- Takes solvent vapour out of a coater's bowl while liquid stays behind and drains elsewhere.
- Datum: floor of the upper socket of a push-fit elbow for 40 mm pipe; heights go up from there.
- The socket is 26 deep, with a lip seal between 16 and 22. The elbow is pushed on from below, and the pipe must not bottom in it.
- The bowl's floor, 1.5 mm stainless 304, has its underside at about 59 and a 40 mm hole for the pipe. The joint must be liquid-tight and smooth enough to wipe.
- The drain's mouth is at 58. The pipe's mouth must be at least 20 higher.
- A loose cap rests on the rim; its skirt has a bore of 40.6 and reaches 8 down.
- Air flow 40 to 80 m³/h; resist, PGMEA and isopropanol.
- 40 a year.

A 40 mm outside diameter suits elbow, hole and cap alike, so the pipe is a length of standard tube. I choose 304 with a 1.5 wall: the same metal and thickness as the bowl, so the two weld evenly all round and can be electropolished together.

The length is 77. The lower end stands 6 above the socket's floor and goes 20 into the socket, well past the lip. The mouth then comes to 83, which is 25 above the drain.

The bore is 37, or 1075 mm², so 80 m³/h passes at about 21 m/s. The lower end is turned to a taper, 0.8 off the radius over 3 mm, so that it opens the seal's lip without cutting it. The upper end is faced square as a seat for the cap.

CAD program (build123d, mm):

```python
"""Standpipe. Its lower end lies on z = 0, which is 6 above the floor of the elbow's socket."""

from build123d import *

DUCT_D = 40
STANDPIPE_L = 77
PIPE_WALL = 1.5
LEAD_IN = (0.8, 3)


def outline(points, plane=Plane.XY):
    """A closed outline; a third number rounds that corner."""
    with BuildSketch(plane) as sketch:
        Polygon(*[p[:2] for p in points], align=None)
        for x, y, radius in (p for p in points if len(p) > 2):
            fillet(sketch.vertices().sort_by_distance((x, y, 0))[0], radius)
    return sketch.sketch


def section(points):
    """A half section (r, z) to revolve about z."""
    return outline(points, Plane.XZ)


d = DUCT_D
wall = PIPE_WALL
length = STANDPIPE_L

with BuildPart() as part:
    revolve(section([(d / 2 - wall, 0), (d / 2 - LEAD_IN[0], 0), (d / 2, LEAD_IN[1]), (d / 2, length), (d / 2 - wall, length)]))

result = part.part
```
